This is the long-shaft half of an air rotary actuator's housing. Datum: shaft axis and chamber middle, z outward; ports face −y.

- Chamber: bore 53, end wall at z 20.25, corners R1.2. A rubber lip squeezed 0.25 crosses the seam.
- Other half: parting face at z −1; its 61.97 spigot, with a rubber seal at radius 28.8, ends at z 1.5. Four M5 screws at (±28.3, ±26) reach 14.4 deep. A 4 mm dowel sits at (−21.8, 27.1).
- Shaft: O-ring 15 × 2 on a 15 land; two bearings 12 × 21 × 5 from z 25.5, then a snap ring.
- Stopper tenon: 5.97 wide in x, 9.2 long, 3.5 high, at (−6, −19).
- End face z 35: pilot 25 h9 × 3, six M6 on a 50 circle, one at +y.
- Through-bolts: M6 at (±17, ±33).
- Ports: Rc 1/8 at x ±7, z 9, face y −39.
- Loads: 1.0 MPa, proof 1.5; 1.1 kN across the bearings; at the tenon, a share of a 1.8 kN blow.
- 20,000 a year.

The housing needs ports, lugs and bosses around a precise bore, 20,000 times a year. That pays for a die, so it is cast in A380 and machined only where something fits or seals.

The recess and bore are turned in one chucking, so the halves meet in line. A lead-in of 0.5 mm at 15° is 0.13 mm deep, and the 0.25 mm lip squeeze fills it at the seam.

The bearing seat is 20.99 mm, a tight transition fit, and leaves a 2 mm wall under the pilot. The O-ring gland is 18.55 mm across, which squeezes the 2 mm cord by 11%.

The tenon's slot is 6 mm wide but 9.8 mm long. It holds the stopper sideways with 0.03 mm of play and leaves it free radially.

Six end pockets, 9 mm deep, core out metal between the M6 bosses. The outside has 1° of draft and the pockets 3°, so that the casting leaves the die. The M5 threads run right through their bosses.

The part in CadQuery (millimetres):

```python
"""Body A."""

import cadquery as cq
from math import acos, atan2, cos, pi, radians, sin, sqrt, tan

HALF_LENGTH = 35
JOINT_OFFSET = 1  # the joint face lies this far toward the short end
BLOCK_LENGTH = 24
BARREL_D = 67
BAND_W = 42
END_D = 60
PAD_W = 45.5
PAD_Y = 39
LAND_LENGTH = 17
LAND_SINK = 0.5
NOTCH_FROM = 18
NOTCH_INNER = (5, 7)  # half widths at the floor and at the pad
NOTCH_OUTER = (6.5, 8.5)
BOSS_LENGTH = 15
SCREW_X, SCREW_Y = 28.3, 26
DRAFT = 1
CORNER_R = 1.2
ROOT_R = 1.5
EDGE_R = 0.6
FILLET_R = 0.8
EDGE_BREAK = 0.3
PILOT_D, PILOT_H = 24.98, 3  # 25 h9 pilot
MOUNT_X, MOUNT_Y, MOUNT_D = 17, 33, 6.5  # through holes for M6 screws
LUG_R = 7
LUG_FOOT_R = 3  # the two rear lugs have flat feet as far out as the pad
FACE_PCD, FACE_HOLES = 50, 6  # M6 threads in each end face
FACE_THREAD_DEPTH, FACE_DRILL_DEPTH = 9, 12
POCKET_INNER_R, POCKET_OUTER_R = 14.5, 27  # cored pockets between those threads
POCKET_DEPTH, POCKET_DRAFT, POCKET_BOSS_R, POCKET_RIB = 9, 3, 5.5, 3
M6, M6_CORE = 6, 5
M5 = 5
DRILL_POINT = 140
PORT_X, PORT_Z = 7, 9
PORT_D = 9.728
PORT_CORE = 8.4
PORT_MOUTH_D = 10.6
PORT_THREAD_DEPTH, PORT_DRILL_DEPTH = 10.5, 15.5  # drilled through into the chamber, one on each side of the stopper's seal
BORE_D = 53
CHAMBER_LENGTH = 40.5
CHAMBER_CORNER_R = 1.2  # the seals have the same round corners, which lead them into the bore
BORE_LEAD, BORE_LEAD_ANGLE = 0.5, 15  # polished, and shallower than the seals' squeeze, so that they fill it at the joint
REGISTER_D, REGISTER_LEAD = 62, 0.4  # H7/g6, each turned with its bore: B's spigot centres A
REGISTER_H = 2.5  # spigot +0.02/0, recess 0/-0.02: the spigot's end seats first and closes the bore
DOWEL_D = 4
DOWEL_X = 21.8
DOWEL_Y = 27.1
DOWEL_PRESS_D, DOWEL_DRILL_D, DOWEL_IN_SEAT = 3.98, 3.8, 6
REAM_PAST, DRILL_PAST = 0.5, 1.1  # beyond the end of the dowel
WELL_X, WELL_Y, WELL_D, WELL_END = 29.7, 17.3, 4.7, 16.5  # cored wells in the thick corners
WELL_LOBE_X, WELL_LOBE_Y = 28.6, 19.3  # a shallower lobe of each reaches under the boss
SMALL_WELL_D, SMALL_WELL_DEPTH, WELL_DRAFT = 3.4, 11, 1.5  # four more; a flat drill opens one for the dowel
PAD_WELL_Y, PAD_WELL_END = 35.6, 4.5  # one between the ports
END_WELL_X, END_WELL_D, END_WELL_DEPTH = 10.2, 3, 6.5  # and one from the block's end on each side of the notch
SHAFT_HOLE_D, GLAND_D, GLAND_FROM, GLAND_W = 15.5, 18.55, 21.5, 2.65  # an O-ring 15 x 2, squeezed 11%
BEARING_W = 5
BEARINGS_A_HALF = 2  # side by side and from one lot: they carry the air's push on hub and vane as well as the load on the shaft
BEARING_SEAT_D, BEARING_FROM = 20.99, 25.5  # 21 M7, pressed from outside onto a floor that holds +-0.02 from the joint
RELIEF_D, RELIEF_DEPTH = 18.5, 0.3
SNAP_GROOVE_D = 21.8
SNAP_GROOVE_W = 1.1
SNAP_T = 1
SNAP_PLAY = 0.03
EYE_X = 6
TENON_Y = 19
SLOT_W, SLOT_LENGTH, SLOT_DEPTH = 6, 9.8, 3.7  # holds the tenon sideways only


def corners(x, y):
    return [(x, y), (-x, y), (-x, -y), (x, -y)]


WALL_Z = CHAMBER_LENGTH / 2
JOINT_A = -JOINT_OFFSET
BOSS_R = BARREL_D / 2 - SCREW_X
SCREWS, MOUNTS = corners(SCREW_X, SCREW_Y), corners(MOUNT_X, MOUNT_Y)
FACE_THREADS = [(FACE_PCD / 2 * sin(2 * pi * k / FACE_HOLES), FACE_PCD / 2 * cos(2 * pi * k / FACE_HOLES)) for k in range(FACE_HOLES)]
SEAT_A = JOINT_A + REGISTER_H
DOWEL_A = (-DOWEL_X, DOWEL_Y)
SLOT = (-EYE_X, -TENON_Y)
BEARING_TO = BEARING_FROM + BEARINGS_A_HALF * BEARING_W
SNAP_GROOVE_TO = BEARING_TO + SNAP_T + SNAP_PLAY


def slope(angle):
    return tan(radians(angle))


def polygon(*points):
    return cq.Sketch().polygon([*points, points[0]])


def turned(outline):
    """A solid of revolution about Z from its (radius, z) outline."""
    return cq.Workplane("XZ").placeSketch(outline).revolve(360, (0, 0, 0), (0, 1, 0))


def drilled(steps, mouth, point=DRILL_POINT, sink=90):
    """A hole along +Z from z = 0: (diameter, depth) steps, a countersink of diameter mouth, and the drill's point."""
    outline, z = [(0, 0), (mouth / 2, 0)], (mouth - steps[0][0]) / 2 / slope(sink / 2)
    for d, depth in steps:
        outline += [(d / 2, z), (d / 2, depth)]
        z = depth
    return turned(polygon(*outline, (0, z + steps[-1][0] / 2 / slope(point / 2))))


def near(places, reach=0.1):
    """Selects the corners of a sketch at the given places."""
    boxes = [cq.selectors.BoxSelector((x - reach, y - reach, -1), (x + reach, y + reach, 1)) for x, y in places]
    return sum(boxes[1:], boxes[0])


def at_height(places, z):
    return [(x, y, z) for x, y in places]


def copies(tool, places):
    """The tool at each of the places."""
    return cq.Workplane().pushPoints(places).eachpoint(lambda loc: tool.val().moved(loc))


def on_circle(r, x):
    return sqrt(r * r - x * x)


def block_outline():
    """The middle block at the joint face: barrel, top and bottom flats, four lugs, and the port pad across the front two."""
    r, lug, corner = BARREL_D / 2, cq.Vector(MOUNT_X, -MOUNT_Y), cq.Vector(PAD_W / 2, -PAD_Y - LAND_SINK)
    span = corner - lug
    angle = atan2(span.y, span.x) + acos(LUG_R / span.Length)
    flank = lug + cq.Vector(cos(angle), sin(angle)) * LUG_R
    side = [(MOUNT_X, -BAND_W / 2), (lug.x, lug.y), (flank.x, flank.y), (corner.x, corner.y)]
    pad = [*((-x, y) for x, y in side), *side[::-1]]
    # where the barrel meets the flats and the lugs
    roots = [*corners(26, 21), *corners(20, 27), (10, 32), (-10, 32)]
    return (
        cq.Sketch()
        .circle(r)
        .rect(BARREL_D, BAND_W)
        .clean()
        .push(MOUNTS)
        .circle(LUG_R)
        .reset()
        .polygon([*pad, pad[0]])
        .clean()
        .push([(0, -LAND_SINK / 2)])
        .rect(2 * BARREL_D, 2 * PAD_Y + LAND_SINK, mode="i")
        .reset()
        .clean()
        .vertices(near([*corners(r, BAND_W / 2), (corner.x, corner.y), (-corner.x, corner.y)]))
        .fillet(CORNER_R)
        .reset()
        .vertices(">Y")
        .fillet(LUG_FOOT_R)
        .reset()
        .vertices(near(roots, 2))
        .fillet(CORNER_R)
        .reset()
    )


def boss_outline(z, inset):
    """One round corner boss, with the cove between it and the lug, at height z and drawn in by the inset."""
    screw, lug = cq.Vector(SCREW_X, SCREW_Y), cq.Vector(MOUNT_X, MOUNT_Y)
    a, b, span = BOSS_R + CORNER_R, LUG_R - 0.1 + CORNER_R, lug - screw
    angle = atan2(span.y, span.x) - acos((a * a + span.Length ** 2 - b * b) / (2 * a * span.Length))
    cove = screw + cq.Vector(cos(angle), sin(angle)) * a
    start, end = (cove + (centre - cove).normalized() * (CORNER_R + inset) for centre in (screw, lug))
    r = BOSS_R - inset
    return (
        cq.Workplane(origin=(0, 0, z))
        .moveTo(SCREW_X + r, SCREW_Y)
        .threePointArc((SCREW_X, SCREW_Y + r), (start.x, start.y))
        .tangentArcPoint((end.x, end.y), relative=False)
        .lineTo(MOUNT_X, MOUNT_Y)
        .lineTo(MOUNT_X + 1, SCREW_Y - 2)
        .lineTo(PAD_W / 2, BAND_W / 2 - 4)
        .lineTo(SCREW_X + r, BAND_W / 2 - 4)
        .close()
        .val()
    )


def pad_notch():
    """The tapered notch in the end of the pad, down to the barrel."""
    sections = []
    for z, (floor, top) in ((NOTCH_FROM, NOTCH_INNER), (BLOCK_LENGTH + 1, NOTCH_OUTER)):
        r = BARREL_D / 2 - z * slope(DRAFT)
        y = on_circle(r, floor)
        out = top + (top - floor) / (PAD_Y - y)
        sections.append(
            cq.Workplane(origin=(0, 0, z))
            .moveTo(-floor, -y)
            .lineTo(-out, -PAD_Y - 1)
            .lineTo(out, -PAD_Y - 1)
            .lineTo(floor, -y)
            .threePointArc((0, -r), (-floor, -y))
            .close()
            .val()
        )
    notch = cq.Workplane(obj=cq.Solid.makeLoft(sections, True))
    return notch.edges().filter(lambda e: e.Center().y > -PAD_Y and e.Center().z < BLOCK_LENGTH).fillet(FILLET_R)


def pocket_outline(inset):
    """One of the six cored pockets, about +X, drawn in by the inset."""
    pitch = 360 / FACE_HOLES
    apex = (POCKET_RIB / 2 + inset) / sin(radians(pitch / 2))
    wedge = [(apex, 0), (apex + END_D, -END_D * slope(pitch / 2)), (apex + END_D, END_D * slope(pitch / 2)), (apex, 0)]
    r = POCKET_OUTER_R
    return (
        cq.Sketch()
        .circle(r - inset)
        .circle(POCKET_INNER_R + inset, mode="s")
        .polygon(wedge, mode="i")
        .parray(FACE_PCD / 2, pitch / 2, 360, FACE_HOLES)
        .circle(POCKET_BOSS_R + inset, mode="s")
        .reset()
        .clean()
        .vertices(near([(r, r), (r, -r)], r - 1))
        .fillet(ROOT_R - inset)
        .reset()
    )


def end_pocket():
    """One of the six cored pockets in the end face, about +X."""
    height = POCKET_DEPTH + 1
    floor = pocket_outline(height * slope(POCKET_DRAFT)).moved(cq.Location(cq.Vector(0, 0, height)))
    return (
        cq.Workplane()
        .placeSketch(pocket_outline(0), floor)
        .loft(ruled=True)
        .faces(">Z")
        .edges()
        .fillet(FILLET_R)
        .rotate((0, 0, 0), (1, 0, 0), 180)
        .translate((0, 0, HALF_LENGTH + 1))
    )


def corner_wells():
    """The wells that the die sinks from the joint face into the thick places outside the register."""
    shallow = JOINT_A + SMALL_WELL_DEPTH
    wells = cq.Workplane()
    for places, d, end in ((corners(WELL_X, WELL_Y), WELL_D, WELL_END), (corners(WELL_LOBE_X, WELL_LOBE_Y), WELL_D, shallow),
                           (corners(DOWEL_X, DOWEL_Y), SMALL_WELL_D, shallow), ([(0, -PAD_WELL_Y)], SMALL_WELL_D, PAD_WELL_END)):
        depth = end - JOINT_A
        well = cq.Workplane(obj=cq.Solid.makeCone(d / 2, d / 2 - depth * slope(WELL_DRAFT), depth))
        wells = wells.union(copies(well, at_height(places, JOINT_A)))
    return wells


def block():
    """What the die gives outside the round end: block, bosses with their blends, port land, notch and the wells beside it."""
    joint = cq.Workplane(origin=(0, 0, JOINT_A))
    boss_height = BOSS_LENGTH - JOINT_A
    core = joint.placeSketch(block_outline()).extrude(BLOCK_LENGTH - JOINT_A, taper=DRAFT)

    sections = [boss_outline(JOINT_A, 0), boss_outline(BOSS_LENGTH, boss_height * slope(DRAFT))]
    rim = cq.selectors.BoxSelector((PAD_W / 2, SCREW_Y, BOSS_LENGTH - 0.1), (BARREL_D / 2, MOUNT_Y, BOSS_LENGTH + 0.1))
    boss = cq.Workplane(obj=cq.Solid.makeLoft(sections, True)).edges(rim).fillet(EDGE_R)

    above_boss = cq.Workplane(obj=cq.Solid.extrudeLinear(boss.faces(">Z").val(), cq.Vector(0, 0, 1)))
    blend = (
        core.union(cq.Workplane(origin=(0, 0, JOINT_A)).circle(BARREL_D).extrude(boss_height))
        .edges()
        .filter(lambda e: abs(e.Center().z - BOSS_LENGTH) < 0.01 and e.Length() < BARREL_D)
        .fillet(EDGE_R)
        .intersect(above_boss)
    )

    well = (
        cq.Workplane(obj=cq.Solid.makeCone(END_WELL_D / 2, END_WELL_D / 2 - END_WELL_DEPTH * slope(POCKET_DRAFT), END_WELL_DEPTH,
                                           cq.Vector(0, 0, 0), cq.Vector(0, 0, -1)))
        .faces("<Z")
        .edges()
        .fillet(FILLET_R)
    )
    land = cq.Workplane(origin=(0, -PAD_Y - 2, JOINT_A)).box(PAD_W + 2, 2, LAND_LENGTH - JOINT_A, centered=(True, False, False))

    part = core.faces(">Z").edges().fillet(EDGE_R)
    for corner in (boss, blend):
        part = part.union(corner.mirror("YZ", union=True).mirror("XZ", union=True))
    return (
        part.cut(pad_notch())
        .cut(copies(well, [(x, -MOUNT_Y, BLOCK_LENGTH) for x in (-END_WELL_X, END_WELL_X)]))
        .cut(land)
    )


def round_end():
    """The round end and its pilot."""
    r, top = END_D / 2, HALF_LENGTH
    rim = r - (top - BLOCK_LENGTH) * slope(DRAFT)
    outline = (
        polygon((0, BLOCK_LENGTH - 1), (r + 1, BLOCK_LENGTH - 1), (r + 1, BLOCK_LENGTH), (r, BLOCK_LENGTH), (rim, top),
                (PILOT_D / 2, top), (PILOT_D / 2, top + PILOT_H), (0, top + PILOT_H))
        .vertices(near([(r, BLOCK_LENGTH)]))
        .fillet(FILLET_R)
        .reset()
        .vertices(near([(rim, top), (PILOT_D / 2, top + PILOT_H)]))
        .chamfer(EDGE_BREAK)
        .reset()
    )
    return turned(outline)


def chamber_outline(seat):
    """(radius, z) from the face that the halves seat on: lead-in, bore, end wall and the mouth of the shaft hole."""
    bore, hole = BORE_D / 2, SHAFT_HOLE_D / 2
    return [(bore + BORE_LEAD * slope(BORE_LEAD_ANGLE), seat), (bore, seat + BORE_LEAD), (bore, WALL_Z), (hole + EDGE_BREAK, WALL_Z), (hole, WALL_Z + EDGE_BREAK)]


def bearing_outline():
    """(radius, z) of the relief and the bearing seat, out to the top of the pilot."""
    seat, relief, top = BEARING_SEAT_D / 2, BEARING_FROM - RELIEF_DEPTH, HALF_LENGTH + PILOT_H
    return [(SHAFT_HOLE_D / 2, relief), (RELIEF_D / 2, relief), (RELIEF_D / 2, BEARING_FROM), (seat, BEARING_FROM),
            (seat, top - EDGE_R), (seat + EDGE_R * slope(30), top)]


def recess_outline():
    r = REGISTER_D / 2
    return [(r + REGISTER_LEAD, JOINT_A), (r, JOINT_A + REGISTER_LEAD), (r, SEAT_A)]


def room(seat):
    """Chamber, shaft hole, gland, bearing seat and snap ring groove."""
    outline = (
        polygon((0, seat), *chamber_outline(seat), *bearing_outline(), (0, HALF_LENGTH + PILOT_H))
        .vertices(near([(BORE_D / 2, WALL_Z)]))
        .fillet(CHAMBER_CORNER_R)
        .reset()
    )
    gland = cq.Workplane(origin=(0, 0, GLAND_FROM)).circle(GLAND_D / 2).extrude(GLAND_W)
    groove = cq.Workplane(origin=(0, 0, SNAP_GROOVE_TO - SNAP_GROOVE_W)).circle(SNAP_GROOVE_D / 2).extrude(SNAP_GROOVE_W)
    return turned(outline).union(gland).union(groove)


def half():
    """All that the two halves share, and the recess of the register."""
    register = turned(polygon((0, JOINT_A), *recess_outline(), (0, SEAT_A)))
    face_thread = drilled([(M6, FACE_THREAD_DEPTH), (M6_CORE, FACE_DRILL_DEPTH)], M6 + 2 * EDGE_BREAK).rotate((0, 0, 0), (1, 0, 0), 180)
    port = drilled([(PORT_D, PORT_THREAD_DEPTH), (PORT_CORE, PORT_DRILL_DEPTH)], PORT_MOUTH_D).rotate((0, 0, 0), (1, 0, 0), -90)
    mounts = cq.Workplane(origin=(0, 0, JOINT_A)).pushPoints(MOUNTS).circle(MOUNT_D / 2).extrude(BLOCK_LENGTH - JOINT_A)
    body = block().union(round_end()).cut(register).cut(room(SEAT_A)).cut(corner_wells())
    pocket = end_pocket()
    for k in range(FACE_HOLES):
        body = body.cut(pocket.rotate((0, 0, 0), (0, 0, 1), k * 360 / FACE_HOLES))
    return (
        body.cut(mounts)
        .cut(copies(face_thread, at_height(FACE_THREADS, HALF_LENGTH)))
        .cut(copies(port, [(x, -PAD_Y, PORT_Z) for x in (-PORT_X, PORT_X)]))
    )


def make_body_a():
    """The long-shaft half: the recess of the register, threads for the body screws, the dowel's seat and the tenon's slot."""
    thread = drilled([(M5, BOSS_LENGTH - JOINT_A)], M5 + 2 * EDGE_BREAK, 180)
    pressed = drilled([(DOWEL_PRESS_D, DOWEL_IN_SEAT + REAM_PAST), (DOWEL_DRILL_D, DOWEL_IN_SEAT + DRILL_PAST)], DOWEL_D + 2 * EDGE_BREAK, 180)
    slot = cq.Workplane(origin=(*SLOT, WALL_Z)).slot2D(SLOT_LENGTH, SLOT_W, 90).extrude(SLOT_DEPTH)
    x, y = SLOT
    slot_mouth = cq.selectors.BoxSelector((x - SLOT_W, y - SLOT_W, WALL_Z - 0.01), (x + SLOT_W, y + SLOT_W, WALL_Z + 0.01))
    return (
        half()
        .cut(copies(thread, at_height(SCREWS, JOINT_A)))
        .cut(pressed.translate((*DOWEL_A, JOINT_A)))
        .cut(slot)
        .edges(slot_mouth)
        .chamfer(EDGE_BREAK)
    )


result = make_body_a()
```
